Needed 100,000 times a year, this lid closes a freezer box for ten by ten cryovials and shows from above which row and column a vial stands in. Taking the lid's lower edge as zero, it rests on a shoulder 140 mm square and slides over a neck 10 mm high, 137.6 mm square at its foot and narrowing upwards by 1° a side, with one corner cut at 45° by 4.3 mm and eight friction ribs 0.38 mm proud, 62 mm either side of each side's middle; the vials reach up to 22 mm, with caps up to 13.5 mm at a pitch of 13.6 mm, and the rack leaves 26 mm of height and 142 mm of width. It must start easily in gloved hands, fit one way round, carry 30 N of stacked boxes, and survive -80 °C, ethanol, bleach and autoclaving at 121 °C.

With vials reaching 22 mm, I put the ceiling at 23 mm and the top at 24 mm, inside the rack's 26 mm. An even 1 mm wall in polypropylene suits injection moulding and flexes enough for the ribs, which overlap the skirt by 0.18 mm.

The skirt is 138 mm square inside at its foot, for 0.2 mm of play a side, and drafts by 1° like the neck. Its mouth flares by 0.5 mm over the lowest 1.2 mm, so the lid finds the neck when it is put down slightly aside. One corner is cut to match the neck's; on any other corner it jams and the lid stands high.

Nine grooves each way mark the places, counted from the cut corner. They stand 13.6 mm apart, the vials' own pitch, so each lies over the gap it marks; at 13.2 mm the outermost would lie 1.6 mm inside their gaps, over the caps. They are only 0.1 mm deep and round-bottomed, to spare the cold plastic a sharp notch. The gate's pip sinks into a central dimple, whose raised back hangs between four caps. The top's edge is rounded by 1 mm and the ceiling's by 0.35 mm.

CAD program (build123d, mm):

```python
"""Lid."""

from math import copysign, sqrt
from build123d import *

WIDTH = 140  # at the seam, where both pieces are widest
HEIGHT = 52
SEAM = 28  # the base's shoulder, on which the lid stands
CORNER_R = 2.5
BEVEL = 5  # the cut corner at place 1 keys the lid
EDGE_R = 1
DRAFT = 1
WALL = 1  # floor, lid top, skirt and the neck's root; leaves a cryobox's 50 inside
INSIDE_R = 0.35
DIMPLE_D, DIMPLE_FLAT, DIMPLE_DEPTH = 4.5, 3, 0.5  # sinks the gate's pip, in the middle of floor and lid
LID_HEIGHT = HEIGHT - SEAM
INDEX_PITCH = 13.6  # the vials' pitch, which puts each line over a gap between places
LINE_LENGTH = 118
LINE_R, LINE_DEPTH = 0.4, 0.1  # shallow and round-bottomed, which eases the notch in the cold lid
ROWS = 10
LEAD = 1.2
SKIRT_LEAD = 0.5


def outline(inset=0, radius=None):
    """The box's plan with its bevelled corner, so far inside the seam."""
    with BuildSketch(mode=Mode.PRIVATE) as plan:
        Rectangle(WIDTH - 2 * inset, WIDTH - 2 * inset)
        chamfer(plan.vertices().sort_by(Axis((0, 0, 0), (-1, 1, 0)))[-1], BEVEL - inset * (2 - sqrt(2)))
        fillet(plan.vertices(), radius or CORNER_R - inset)
    return plan.sketch


def tapered(plan, z, height, angle=DRAFT):
    """A plan at z, drawn up or down by height and narrowing by the draft; a negative draft widens it."""
    with BuildPart(mode=Mode.PRIVATE) as prism:
        with BuildSketch(Plane.XY.offset(z)):
            add(plan)
        extrude(amount=height)
        draft(prism.faces().filter_by(Plane.XY, reverse=True), Plane.XY.offset(z), angle * copysign(1, height))
    return prism.part


def gate_dimple():
    """The shallow recess round a gate."""
    return Cone(DIMPLE_D / 2, DIMPLE_FLAT / 2, DIMPLE_DEPTH, align=(Align.CENTER, Align.CENTER, Align.MIN))


dimple = Pos(Z=LID_HEIGHT) * Rot(X=180) * gate_dimple()
with BuildPart() as lid:
    # top and skirt
    add(tapered(outline(), 0, LID_HEIGHT))
    fillet(lid.edges().group_by(Axis.Z)[-1], EDGE_R)
    add(tapered(outline(WALL), 0, LID_HEIGHT - WALL), mode=Mode.SUBTRACT)
    ceiling = lid.faces().filter_by(Plane.XY).sort_by(Axis.Z)[1]
    fillet(ceiling.edges(), INSIDE_R)
    # lead-in at the mouth
    rim = lid.faces().sort_by(Axis.Z)[0]
    chamfer(rim.inner_wires()[0].edges(), SKIRT_LEAD, LEAD, reference=rim)
    # gate dimple, raised inside between four caps
    add(dimple.moved(Pos(Z=-WALL)))
    add(dimple, mode=Mode.SUBTRACT)
    # index, nine lines each way
    for plane in (Plane.XZ, Plane.YZ):
        with BuildSketch(plane), Locations((0, LID_HEIGHT + LINE_R - LINE_DEPTH)), GridLocations(INDEX_PITCH, 0, ROWS - 1, 1):
            Circle(LINE_R)
        extrude(amount=LINE_LENGTH / 2, both=True, mode=Mode.SUBTRACT)

result = lid.part
```
